Background: the underside of a quadcopter's folding arm must be closed, and the aircraft stands on it. x is measured from the arm's pivot, heights from the floor, in mm.

1. Meets the arm at height 25.3. The arm has 4 mm screw bosses at x 22.3 (reaching down to 24.7) and x 54.3 (ending at 25.3).
2. The arm's pod is round, radius 13.9 about x 46.5, with a 1.3 wall. Its beam narrows from 17 wide at x 10 to 15.4 at x 36. Towards the pivot the pod's sides run straight in to a flat heel, 15 wide at x 32. At x 46.5 the rotor's bearing tube, 7.2 across, hangs down to 21.6 and its shaft to 19.6.
3. A motor, 8.5 across, hangs at x 33.3 with its base at height 10. It sheds 1.2 W in hover, and air comes down past it.
4. Two 0.8 leads leave the motor's base and climb on the pivot side. Near the pivot, at y 5.2, they must stay above a cam whose top is at 29.7.
5. A fixed cheek of radius 9.2 lies under the pivot, its top at 23.9. It runs on towards the body, and the arm swings over it to fold. The cover must come off with the arm in place.
6. A stick-on foot, 5 across and 1 thick, goes under the motor and takes 25 N in a landing.
7. Quantity: 200,000 a year.
8. A plunger that holds the fold, and its spring, pressed to 13 N, lie along the beam's middle up to x 19.9. Their guide is open below and their undersides are at 25.4; the cover must keep them in.

The motor hangs lower than anything else on the arm, so its housing can be the leg. I draw a round well down to 1 mm above the floor, with 1 mm walls and the foot stuck under it. A tapered bowl joins the well to the pod. Two ledges stand 0.1 mm under the can and stop it from sliding down.

Four slots in the well's floor, 1.2 mm wide, let the air out. They lie just outside the 5 mm foot, so it doesn't cover them. A duct on the pivot side takes the leads, and a finger near the pivot holds them up at 30.4.

The cover starts at x 9.6, beyond the cheek, so with the arm open two screws free it. Its floor lies 0.1 mm under the plunger and spring and keeps them in. They can jump out when the cover comes off: wear safety glasses and hold a cloth round the beam as you draw it off. The cover is located by a shallow socket on the inner boss and by two lugs inside the pod's wall. The screws only clamp.

ABS, injection moulded: well, bowl, posts and screw recesses are all drafted along the motor's axis.

CAD program (FreeCAD, mm):

```python
"""Arm cover A."""

import math
import FreeCAD as App
import Part
from FreeCAD import Vector

WALL, THIN, DRAFT, RIB_DRAFT = 1.2, 1.0, 1.0, 0.5
GAP = 0.1
SCREW_HOLE = 2.0
HEAD_HOLE = 3.7
BOSS = 4.0
ARM_LENGTH = 46.5
POST = 5.9
CHEEK_Z = 23.9
CAP_Z = 32.6
LEAD_D = 0.8
LEAD_Y = 5.2
ARM_Z = CHEEK_Z + 2 * GAP
SPLIT_Z = 25.3
ARM_TOP = CAP_Z
COVER_X = 9.4
BEAM = [(0, -8.8), (36, -7.7), (36, 7.7), (-2, 8.8), (-2, 0), (0, 0)]
POD_R = 13.9
POD_HEEL = 32
POD_HEEL_HALF = 7.5
MOTOR_Z = 30
VENT_WIDTH = 1.2
OUTLET_R = 3.25
OUTLET_ANGLE = 32
BOWL = [(SPLIT_Z, ARM_LENGTH, POD_R, POD_HEEL_HALF), (21.5, 45.3, 13.2, 7.4), (17.5, 42.9, 11.7, 7.2), (13.5, 40.1, 9.8, 7), (9.5, 37.4, 7.8, 6.7), (2, 34, 4.4, 4.2)]
WELL = [(1, 5), (8, 5.4), (SPLIT_Z, 5.75)]  # z, radius
DUCT_X, DUCT_HALF, DUCT_Z, SLIT_HALF, SLIT_TOP = 26.8, 2.1, 6, 0.7, 11
ARM_SCREWS, ARM_SEAT_Z, DOWEL_Z, LUG_ANGLE = [(22.3, 0), (54.3, 0)], 23.7, 24.7, 72
MODULE = 0.3
PINION_TEETH = 11
GEAR_TEETH = 77
MOTOR_X = ARM_LENGTH - MODULE * (PINION_TEETH + GEAR_TEETH) / 2
MOTOR_LENGTH = 20


def slope(angle):
    return math.tan(math.radians(angle))


def polar(r, angle):
    return r * math.cos(math.radians(angle)), r * math.sin(math.radians(angle))


def rect(x0, x1, y0, y1):
    (x0, x1), (y0, y1) = sorted((x0, x1)), sorted((y0, y1))
    return [(x0, y0), (x1, y0), (x1, y1), (x0, y1)]


def inset(points, by):
    """An anticlockwise outline with its edges moved in; by: one size, or one for the edge that ends at each point."""
    by = by if isinstance(by, (list, tuple)) else [by] * len(points)
    lines = []
    for (ax, ay), (bx, b_y), d in zip([points[-1], *points], points, by):
        length = math.hypot(bx - ax, b_y - ay)
        nx, ny = (ay - b_y) / length, (bx - ax) / length
        lines.append((nx, ny, nx * ax + ny * ay + d))
    return [((c * e - b * f) / (a * e - b * d), (a * f - c * d) / (a * e - b * d)) for (a, b, c), (d, e, f) in zip(lines, [*lines[1:], lines[0]])]


def stack(levels):
    """A solid with flat facets through outlines at several heights: (z, points)."""
    rings = [[Vector(x, y, z) for x, y in points] for z, points in sorted(levels)]
    sides = [[a[k - 1], a[k], b[k], b[k - 1]] for a, b in zip(rings, rings[1:]) for k in range(len(a))]
    faces = [Part.Face(Part.makePolygon([*ring, ring[0]])) for ring in (rings[0][::-1], *sides, rings[-1])]
    return Part.makeSolid(Part.Shell(faces))


def prism(points, z0, z1, draft=DRAFT):
    """The outline at z0, drawn to z1 and narrowing by the draft."""
    return stack([(z0, points), (z1, inset(points, abs(z1 - z0) * slope(draft)))])


def pin(x, y, z0, z1, d, draft=RIB_DRAFT):
    """A round boss or core pin, d across at z0 and narrowing towards z1."""
    base, way, length = Vector(x, y, z0), Vector(0, 0, z1 - z0), abs(z1 - z0)
    if draft:
        return Part.makeCone(d / 2, d / 2 - length * slope(draft), length, base, way)
    return Part.makeCylinder(d / 2, length, base, way)


def mouth(x, y, z, way, d, size=0.3):
    """The lead-in of a hole that opens at z towards way (1 up, -1 down)."""
    return pin(x, y, z + 0.1 * way, z - (size + 0.1) * way, d + 2 * size + 0.2, 45)


def turned(points):
    """A solid of revolution about z from (radius, z) points."""
    profile = Part.Face(Part.makePolygon([Vector(r, 0, z) for r, z in [*points, points[0]]]))
    return Part.makeSolid(profile.revolve(Vector(0, 0, 0), Vector(0, 0, 1), 360))


def pod_outline(z, centre, r, half, heel=POD_HEEL):
    """A round pod that narrows to a flat heel at the motor."""
    touch = math.degrees(math.atan2(half, heel - centre) - math.acos(r / math.hypot(centre - heel, half)))
    x, y = polar(r, touch)
    start, end = Vector(centre + x, -y, z), Vector(centre + x, y, z)
    corners = [end, Vector(heel, half, z), Vector(heel, -half, z), start]
    arc = Part.Arc(start, Vector(centre + r, 0, z), end).toShape()
    return Part.Wire([arc, *[Part.makeLine(a, b) for a, b in zip(corners, corners[1:])]])


def beam_floor(x0, x1):
    return prism(BEAM, SPLIT_Z, ARM_Z).common(prism(rect(x0, x1, -POD_R, POD_R), SPLIT_Z, ARM_Z))


def bowl_form(wall=0.0):
    rows = BOWL[:-1] if wall else BOWL
    outlines = []
    for k, (z, centre, r, half) in enumerate(rows):
        steep = wall * (0.1, 0.35, 0.5, 0.55, 0.55, 0.55)[k]
        outlines.append(pod_outline(z, centre - steep * 0.8, r - wall - steep * 0.4, half - wall, POD_HEEL + wall + (SPLIT_Z - z) * slope(DRAFT)))
    return Part.makeLoft(outlines, True, False, False, 8)


def cover_form():
    """The outside of an arm's cover: the floor of the beam, the bowl, and the motor well that is also the leg."""
    (z0, r0), *rest = WELL
    well = turned([(0, z0), (r0 - 0.7, z0), (r0, z0 + 0.7), *[(r, z) for z, r in rest], (0, SPLIT_Z)])
    form = beam_floor(COVER_X + 2 * GAP, ARM_LENGTH)
    for shape in (
        bowl_form(),
        well.translated(Vector(MOTOR_X, 0, 0)),
        prism(rect(DUCT_X, MOTOR_X, -DUCT_HALF - 0.15, DUCT_HALF + 0.15), SPLIT_Z, DUCT_Z, RIB_DRAFT),
        pin(*ARM_SCREWS[0], ARM_Z + 0.5, ARM_SEAT_Z - 1.5, POST + 0.4, 8),
    ):
        form = form.fuse(shape).removeSplitter()
    return form


def cover_recesses():
    """The air slit at the duct's foot; and wells for the heads of the cover's screws."""
    slit = prism(rect(DUCT_X - 1, DUCT_X + THIN + 0.3, -SLIT_HALF, SLIT_HALF), SLIT_TOP, DUCT_Z - 1, -DRAFT)
    return [slit, *[pin(x, y, ARM_SEAT_Z, 10, HEAD_HOLE, -RIB_DRAFT) for x, y in ARM_SCREWS]]


def outlet_slot():
    """One arc-shaped slot with round ends through the well's floor, about the z axis."""
    z, half = WELL[0][0], VENT_WIDTH / 2
    a0, a1 = 45 - OUTLET_ANGLE / 2, 45 + OUTLET_ANGLE / 2

    def at(r, angle):
        return Vector(*polar(r, angle), z)

    inner, outer = OUTLET_R - half, OUTLET_R + half
    tip0 = at(OUTLET_R, a0) + Vector(*polar(half, a0 - 90), 0)
    tip1 = at(OUTLET_R, a1) + Vector(*polar(half, a1 + 90), 0)
    outline = Part.Wire([
        Part.Arc(at(outer, a0), at(outer, 45), at(outer, a1)).toShape(),
        Part.Arc(at(outer, a1), tip1, at(inner, a1)).toShape(),
        Part.Arc(at(inner, a1), at(inner, 45), at(inner, a0)).toShape(),
        Part.Arc(at(inner, a0), tip0, at(outer, a0)).toShape(),
    ])
    return Part.Face(outline).extrude(Vector(0, 0, WALL))


def make_arm_cover_a():
    ledge = MOTOR_Z - MOTOR_LENGTH - GAP
    raised_bowl = bowl_form().translated(Vector(0, 0, 0.7))
    cover = cover_form()
    cover = cover.cut(bowl_form(WALL))
    cover = cover.cut(pin(BOWL[-2][1] - 0.8, 0, BOWL[-2][0], BOWL[-1][0] + 1.8, 11.4, 34))
    well = turned([(0, WELL[0][0] + WALL), *[(r - THIN, z + (WALL if k == 0 else 0)) for k, (z, r) in enumerate(WELL)], (0, SPLIT_Z)])
    cover = cover.cut(well.translated(Vector(MOTOR_X, 0, 0)))
    cover = cover.cut(prism(rect(DUCT_X + THIN + 0.15, MOTOR_X, -DUCT_HALF + 1.15, DUCT_HALF - 1.15), DUCT_Z + THIN, SPLIT_Z, -RIB_DRAFT))
    cover = cover.removeSplitter()
    # Ledges under the motor, the pod screw's post, and a finger that keeps the leads up above the cam
    for s in (1, -1):
        block = prism(rect(MOTOR_X - WALL / 2, MOTOR_X + WALL / 2, s * 2.4, s * 5), ledge, WELL[0][0] + 0.8, -RIB_DRAFT)
        cover = cover.fuse(block.common(pin(MOTOR_X, 0, ledge + 1, WELL[0][0], 10.2, 5.5)))
    cover = cover.removeSplitter()
    cover = cover.fuse(pin(*ARM_SCREWS[1], SPLIT_Z, 12, POST, -RIB_DRAFT).common(raised_bowl)).removeSplitter()
    cover = cover.fuse(prism(rect(COVER_X + 0.8, COVER_X + 0.8 + WALL, LEAD_Y - 0.7, LEAD_Y + 1), SPLIT_Z, ARM_TOP - WALL - LEAD_D - 0.2)).removeSplitter()
    # A socket for the beam's boss and two lugs inside the pod's wall locate the cover on the arm
    cover = cover.cut(pin(*ARM_SCREWS[0], DOWEL_Z, SPLIT_Z, BOSS + GAP, -DRAFT))
    cover = cover.cut(mouth(*ARM_SCREWS[0], SPLIT_Z, 1, BOSS + GAP, 0.2))
    lug = POD_R - WALL - 2 * GAP
    for s in (1, -1):
        place = App.Placement(Vector(ARM_LENGTH, 0, 0), App.Rotation(Vector(0, 0, 1), s * LUG_ANGLE)).toMatrix()
        outline = rect(lug - 1.6, lug, -WALL / 2, WALL / 2)
        top = stack([(SPLIT_Z, outline), (SPLIT_Z + 0.9, inset(outline, 0.02)), (SPLIT_Z + 1.3, inset(outline, [0.03, 0.03, 0.4, 0.03]))])
        rib = prism(rect(lug - 1.6, lug + 0.6, -WALL / 2, WALL / 2), SPLIT_Z, BOWL[2][0], -RIB_DRAFT)
        cover = cover.fuse(rib.transformed(place).common(raised_bowl)).removeSplitter()
        cover = cover.fuse(top.transformed(place)).removeSplitter()
    # The air that has run down the motor's can leaves by four slots round the foot
    slot = outlet_slot()
    for k in range(4):
        cover = cover.cut(slot.rotated(Vector(0, 0, 0), Vector(0, 0, 1), 90 * k).translated(Vector(MOTOR_X, 0, 0)))
    for recess in cover_recesses():
        cover = cover.cut(recess)
    for x, y in ARM_SCREWS:
        cover = cover.cut(pin(x, y, ARM_SEAT_Z, SPLIT_Z, SCREW_HOLE, 0))
    return cover.removeSplitter()


result = make_arm_cover_a()
Part.show(result)
```
